This part joins two upright posts and carries a bought lever clamp in a hand-worked test jig. Positions count from its middle, seen from the front. The posts are 30 mm wide, centred 95 mm left and right, with vertical slots that take M6 nuts. The clamp's foot is 74 x 76 mm, with four 9 mm holes on a 54 mm square and 7 mm thick seats. Its M8 x 20 screws carry 3.6 mm of washers. On the back, a cable anchor needs an M3 screw 35 mm to the left and 13 mm down. An operator may push the clamp's handle backward with 200 N, 216 mm above the middle. Five a year are needed.

The push twists the plate: 200 N x 216 mm = 43 N m, half to each post. I mill it from 10 mm 6061-T6, 224 x 80 mm. Where two M8 holes leave 64 mm of height, 21.6 N m gives about 11 MPa in shear, so the plate is strong enough without ribs.

The clamp holes are tapped M8 right through. The screws reach 20 - 7 - 3.6 = 9.4 mm into them, so nothing sticks out behind. The post holes are 6.6 mm, in rows also 54 mm apart. Each post's pair shares the moment as 43 / 0.054 = 800 N per row, 400 N a screw.

The anchor's M3 hole is blind, threaded 6 mm deep from the back, because the clamp's foot covers that spot in front. All the other holes are made in the set-up that cuts the outline. The corners are chamfered 4 mm and the front edge 0.5 mm.

The part in CadQuery (millimetres):

```python
"""Cross plate, lying on its back: the back is at z = 0, the front faces +Z, and +Y is up once it is mounted."""

import cadquery as cq

CLEAR = {3: 3.4, 4: 4.5, 5: 5.5, 6: 6.6, 8: 9}  # ISO 273 medium
PITCH = {3: 0.5, 4: 0.7, 5: 0.8, 6: 1, 8: 1.25}
LEAD_IN = 0.5
POST_X = 95
PLATE_W, PLATE_H, PLATE_T, PLATE_CORNER = 224, 80, 10, 4
HOLE_SQUARE = 54
HANGER_X, HANGER_THREAD, HANGER_DRILLED = -41, 6, 7.5  # the harness hangs from a tie anchor on its back
BLIND_THREAD, BLIND_DRILLED = 13, 16  # blind_hole's defaults, which this plate doesn't use
ANCHOR_SCREW = 13
ANCHOR_ASIDE = 6
ANCHOR_EYE = (ANCHOR_SCREW, -ANCHOR_ASIDE)
HANGER_PLACE = cq.Location((HANGER_X, 0, 0), (1, 0, 0), 180) * cq.Location((0, 0, 0), (0, 0, 1), 90)  # on the cross plate


def spots(places, points):
    """Where the points of each place lie in plan."""
    return [(place * cq.Location((*point, 0))).toTuple()[0][:2] for place in places for point in points]


HANGER_HOLE = spots([HANGER_PLACE], [ANCHOR_EYE])[0]


def blind_hole(d=4, depth=BLIND_THREAD, drilled=BLIND_DRILLED):
    """What a drill with a 118 degree point, and then a tap of diameter d, take out below z = 0."""
    core = round(d - PITCH[d], 1)
    return (
        cq.Workplane("XZ")
        .polyline([(0, 0), (0, -drilled - 0.3 * core), (core / 2, -drilled), (core / 2, -depth), (d / 2, -depth), (d / 2, 0)])
        .close()
        .revolve(360, (0, 0, 0), (0, 1, 0))
    )


plate = (
    cq.Workplane("XY")
    .rect(PLATE_W, PLATE_H)
    .extrude(PLATE_T)
    .edges("|Z")
    .chamfer(PLATE_CORNER)
    .faces(">Z")
    .chamfer(LEAD_IN)
    .faces(">Z")
    .workplane()
    .rarray(2 * POST_X, HOLE_SQUARE, 2, 2)
    .hole(CLEAR[6])
    .faces(">Z")
    .workplane()
    .rarray(HOLE_SQUARE, HOLE_SQUARE, 2, 2)
    .hole(8)
    .cut(
        blind_hole(3, HANGER_THREAD, HANGER_DRILLED)
        .rotate((0, 0, 0), (1, 0, 0), 180)
        .translate((*HANGER_HOLE, 0))
    )
)

result = plate
```
